Turning an acetal sleeve raises and lowers a mower's cutter unit, and this part is the link between them. It sits on the unit's cup; take the cup's axis and top face as datum. The sleeve is 56 mm in diameter with three grooves of 48 mm lead, 2.5 mm deep with flanks of about 30°, starting unevenly at 0, 110 and 250°. A shoulder on it must end the upward travel 12 mm above the datum. The cup is 76 mm outside and 71.8 inside, with screw posts at ±90° on a 42.5 mm radius. At 0° its rim has a notch 3.8 mm wide, in which the motor's lead must stay. The unit weighs about 9 N, and a hard turn of the dial can push with 130 N. Annual quantity: 50,000.

Three conical studs do the work of a full thread. They sit 7 mm above the cup, at 0, 110 and 250°, and reach 2.2 mm into the grooves, 0.3 short of the bottom. Each is about 7.5 mm thick where it leaves the wall. If one stud took all 130 N, it would see 3 MPa in shear.

Glass-filled nylon is strong enough for that and runs dry on acetal. The mould's halves meet in the bore at the middle of the studs, and the bore opens slightly both ways from there, so the studs need no slides.

The bore of 56.6 mm clears the sleeve by 0.3 a side. The top edge, 12 mm up, meets the sleeve's shoulder.

A 2 mm spigot centres the part in the cup, and two ears take the screws. A tab 3.4 mm wide closes the notch over the lead. It also prevents fitting half a turn out: the sleeve would then go in half a turn out too, and the height would be 24 mm off the dial's setting.

The model, in CadQuery:

```python
"""Cup nut. Three conical studs run in the sleeve's thread; a tab goes into the cup's notch above the lead. The cup's top face lies at z = 134."""

import math
import cadquery as cq

WALL = 3
DRAFT = 1
CUP_R = 38
CUP_Z = (27, 134)
CUP_SCREW = 42.5
NUT_TOP, NUT_LUG = 146, 141
SLEEVE_R = 28
STARTS = (0, 110, 250)
CLEAR = 3.9


def cone(d, a, b, draft=DRAFT):
    """A round boss or hole, d across at a, that narrows toward b."""
    a, b = cq.Vector(*a), cq.Vector(*b)
    length = (b - a).Length
    return cq.Workplane(obj=cq.Solid.makeCone(d / 2, d / 2 - length * math.tan(math.radians(draft)), length, a, b - a))


low, r = CUP_Z[1], SLEEVE_R + 0.3

part = (
    cq.Workplane("XZ")
    .polyline([
        (r + 0.6, low), (33.3, low), (33.4, low - 2), (35.3, low - 2), (35.7, low), (CUP_R, low),
        (CUP_R, low + WALL), (r + 3, low + WALL), (r + 2.8, NUT_TOP), (r + 0.1, NUT_TOP),
        (r, NUT_LUG), (r + 0.1, low + 0.5),
    ])
    .close()
    .revolve(360, (0, 0, 0), (0, 1, 0))
)

ears = (
    cq.Workplane("XY", origin=(0, 0, low))
    .pushPoints([(0, CUP_SCREW - 1), (0, 1 - CUP_SCREW)])
    .rect(9, 11)
    .extrude(WALL)
)
screws = (
    cq.Workplane("XY", origin=(0, 0, low))
    .pushPoints([(0, CUP_SCREW), (0, -CUP_SCREW)])
    .circle(CLEAR / 2)
    .extrude(WALL)
)
part = part.union(ears).cut(screws)

stud = cone(8.7, (r + 1, 0, NUT_LUG), (SLEEVE_R - 2.2, 0, NUT_LUG), 30)
for turn in STARTS:
    part = part.union(stud.rotate((0, 0, 0), (0, 0, 1), turn))

tip = 3.4 - 2 * 3 * math.tan(math.radians(DRAFT))
tab = (
    cq.Workplane("XY", origin=(CUP_R - 2.1, 0, low))
    .rect(3.4, 3.4)
    .workplane(offset=-3)
    .rect(tip, tip)
    .loft(ruled=True)
)

result = part.union(tab)
```
